This is the right-hand upright of a quadcopter's camera cage. It holds the flight camera and carries half of an action camera above.

- Datum: x from the frame's centre, tail positive; y to the right; z from the ground.
- The inner face lies at y 10.5.
- A soft insert enters from inside, with bosses 2.7 mm high. Squeezed in place, two have round ends: 7.4 × 4 mm at (−60.3, 28.5) and 8 × 4.8 mm at (−68.1, 14.5), both sloping 29° down toward the tail. An irregular third lies within x −77.7 to −65.8, z 18.6 to 30.
- M3 screws at y 13: one upward at x −71.5 from z 6.5, entering 3.5 mm; two downward at x −70 and −36 from z 37, entering 4.5 mm.
- A 45° brace, 2 mm thick and centred at y 13, meets it from (−62.1, 6.5) to (−39.6, 29). Its tongue, 13 × 0.7 mm, is centred at (−50.85, 17.75).
- Load: 6.5 N, plus crashes.
- 3,000 a year.

Three screws enter this part through its edges. Laminate would split there, so it is milled from 7075-T6 aluminium and tapped.

The screws lie 2.5 mm from the inner face. A thickness of 5 mm puts them in the middle, with 1 mm of metal on both sides. Only at the ends of the two front threads is there less: a shallow recess, 0.6 mm deep, leaves 0.4 mm on the outside. The upper threads are 5.3 mm deep and the lower one 4.8 mm, so no screw reaches the end of its thread.

The shape is a closed hoop around a thinner web. A recess 2.5 mm deep from outside leaves a 2.5 mm web, and the insert's bosses come through it 0.2 mm proud. Four more windows save mass. They leave an eye only 1.3 mm wide round the upper boss, which is the weak spot in a crash.

A groove 2.2 mm wide and 0.9 mm deep in the sloping bar takes the brace's tongue. A keyseat cutter makes it, so its ends run out in an arc. The outer edges are chamfered 0.4 mm to spare wires and straps.

CAD program (build123d, mm):

```python
"""Right camera plate, drawn lying flat: x is the brief's x, and y is its height z.
The inner face (the brief's y 10.5) is on z = 0, and the outer face on z = -5. The left plate is drawn first, then mirrored."""

import math
from build123d import *

PLATE_T = 2.5
ARM_T = 6
SIDE_T = 2
CAGE_T = 5
STANDOFF_L = 22
Z_BOTTOM = 4
Z_ARM = Z_BOTTOM + PLATE_T
Z_MIDDLE = Z_ARM + ARM_T
Z_DECK = Z_MIDDLE + PLATE_T
Z_TOP = Z_DECK + STANDOFF_L
EDGE = 0.4  # chamfer round the hoop's outer face, to spare wires and straps
CORNER = 2  # corner radius of routed outlines
TIGHT = 0.8  # corner radius of small windows
PLAY = 0.1
M2, M2_5, M3 = 2, 2.5, 3
PITCH = {M2: 0.4, M2_5: 0.45, M3: 0.5}
ACTION_X, ACTION_PITCH = -53, 34
NOSE_SCREW_X = -71.5


def polar(length, angle):
    return length * math.cos(math.radians(angle)), length * math.sin(math.radians(angle))


def turned(points, angle, to=(0, 0)):
    """Points turned about the origin, then shifted; a third number, the corner radius, is kept."""
    c, s = polar(1, angle)
    return [(to[0] + x * c - y * s, to[1] + x * s + y * c, *rest) for x, y, *rest in points]


CAGE_SHOULDER = (-39.6, 29)
CAGE_HEEL = (CAGE_SHOULDER[0] - (CAGE_SHOULDER[1] - Z_ARM), Z_ARM)  # the sloping bar lies at 45 degrees
HOOP = [(-75.5, Z_ARM), (*CAGE_HEEL, TIGHT), CAGE_SHOULDER, (-31.6, CAGE_SHOULDER[1], TIGHT), (-31.6, Z_TOP, TIGHT), (-43.5, Z_TOP), (-46, 35.9),
        (-60.5, 35.9), (-63, Z_TOP), (-75.6, Z_TOP), (-83.8, 25.4, 3), (-83.8, 18.2, 3)]
PANEL = [(-79.2, 16.9), (-74.8, 10.4), (-63.6, 10.4), (-56, 20), (-56, 33.2), (-74.7, 33.2), (-79.2, 27.2)]
PANEL_DEPTH, PANEL_SLOPE = 0.6, 60
BOWL = [(-78.2, 24.6), (-76, 19.4, 6), (-72.8, 14.6, 6), (-67.6, 11), (-62.6, 11, 1.3), (-50.6, 22.6, 1.3), (-56.5, 32.6), (-62.5, 31.7, 6), (-69.5, 30.2, 6), (-74.8, 27.9, 6)]
BOWL_DEPTH = 2.5
CAGE_WINDOWS = [
    [(-80.4, 27), (-76.4, 27.6, 3), (-73.3, 29.8, 2), (-74.2, 34.6), (-75.4, 34.6)],
    [(-80.5, 16.6), (-75.7, 9.8), (-73.9, 11.4), (-74, 14.4, 2), (-78.3, 17.9)],
    [(-64.6, 9.2), (-62.9, 9.2), (-52.4, 19.7), (-57.9, 23.7), (-62.2, 15.5, 6)],
    [(-56.5, 25), (-51, 21.1), (-37.5, 34.6, 1.8), (-60.5, 34.6), (-60.5, 32.4), (-54.3, 29, 3.3)]]  # leaves an eye 1.3 wide round the upper boss
GROOVE_L = 14
GROOVE_DEPTH = 0.9
GROOVE_R = 5
TOP_TAP, NOSE_TAP, TAP_RUNOUT = 5.3, 4.8, 0.8
CAMERA_AXIS, CAMERA_SCREWS, CAMERA_TILT = (-64.2, 21.5), 16, 29
SLOT_BOSSES = [(7.4, 4), (8, 4.8)]  # upper and lower: length, width
BIG_BOSS = [(-77.7, 24.2, 2.5), (-74.8, 27.4, 6), (-68.6, 30, 2), (-66.9, 27.5, 2), (-67.2, 25.8, 1), (-65.8, 23.4, 2), (-68.9, 21, 1), (-71.2, 18.6, 2), (-75.3, 20.7, 6)]


def hand(points):
    """1 if the polygon runs counter-clockwise, else -1."""
    return 1 if sum(a[0] * b[1] - a[1] * b[0] for a, b in zip(points, points[1:] + points[:1])) > 0 else -1


def outline(points, radius=0):
    """A face through the points, with each corner rounded by its own radius or else by the given one."""
    with BuildSketch() as face:
        Polygon(*[p[:2] for p in points[::hand(points)]], align=None)
        radii = {p[:2]: p[2] if len(p) > 2 else radius for p in points}
        for r in sorted(set(radii.values()) - {0}):
            fillet([v for v in face.vertices() if any(math.dist((v.X, v.Y), p) < 1e-6 for p in radii if radii[p] == r)], r)
    return face.sketch


BAR_MIDDLE = ((CAGE_HEEL[0] + CAGE_SHOULDER[0]) / 2, (CAGE_HEEL[1] + CAGE_SHOULDER[1]) / 2)
CAMERA_SLOTS = turned([(0, CAMERA_SCREWS / 2), (0, -CAMERA_SCREWS / 2)], -CAMERA_TILT, CAMERA_AXIS)
CAGE_TAPS = [(ACTION_X - ACTION_PITCH / 2, Z_TOP, TOP_TAP), (ACTION_X + ACTION_PITCH / 2, Z_TOP, TOP_TAP), (NOSE_SCREW_X, Z_ARM, NOSE_TAP)]


def hoop_outline():
    return outline(HOOP, CORNER)


def cage_panel():
    return outline(PANEL, 1.3)


def cage_bowl():
    return outline(BOWL, CORNER)


def cage_windows():
    return [outline(corners, TIGHT) for corners in CAGE_WINDOWS]


def insert_windows():
    with BuildSketch() as windows:
        add(outline(BIG_BOSS))
        for centre, (length, width) in zip(CAMERA_SLOTS, SLOT_BOSSES):
            with Locations(centre):
                SlotOverall(length, width, rotation=-CAMERA_TILT)
    return windows.sketch


def cage_groove():
    """What a keyseat cutter sweeps along the sloping bar."""
    with BuildSketch() as groove:
        with Locations(turned([(0, GROOVE_DEPTH - GROOVE_R)], 45, BAR_MIDDLE)[0]):
            SlotCenterToCenter(GROOVE_L, 2 * GROOVE_R, rotation=45)
    return groove.sketch


def make_left_camera_plate():
    with BuildPart() as plate:
        extrude(hoop_outline(), CAGE_T)
        chamfer(plate.faces().sort_by(Axis.Z)[-1].edges(), EDGE)
        with BuildSketch(Plane.XY.offset(CAGE_T - PANEL_DEPTH)):
            add(cage_panel())
        extrude(amount=PANEL_DEPTH, taper=-PANEL_SLOPE, mode=Mode.SUBTRACT)
        with BuildSketch(Plane.XY.offset(CAGE_T)):
            add(cage_bowl())
        extrude(amount=-BOWL_DEPTH, mode=Mode.SUBTRACT)
        for window in (*cage_windows(), insert_windows()):
            extrude(window, CAGE_T, mode=Mode.SUBTRACT)
        with BuildSketch(Plane.XY.offset(CAGE_T / 2)):
            add(cage_groove())
        extrude(amount=SIDE_T / 2 + PLAY, both=True, mode=Mode.SUBTRACT)
        for x, level, depth in CAGE_TAPS:
            with Locations(Plane((x, level, CAGE_T / 2), z_dir=(0, 1 if level == Z_TOP else -1, 0))):
                Hole(M3 / 2, depth)  # tapped M3
                Hole((M3 - PITCH[M3]) / 2, depth + TAP_RUNOUT)
    return plate.part


with BuildPart() as plate:
    add(mirror(make_left_camera_plate(), Plane.XY, mode=Mode.PRIVATE))

result = plate.part
```
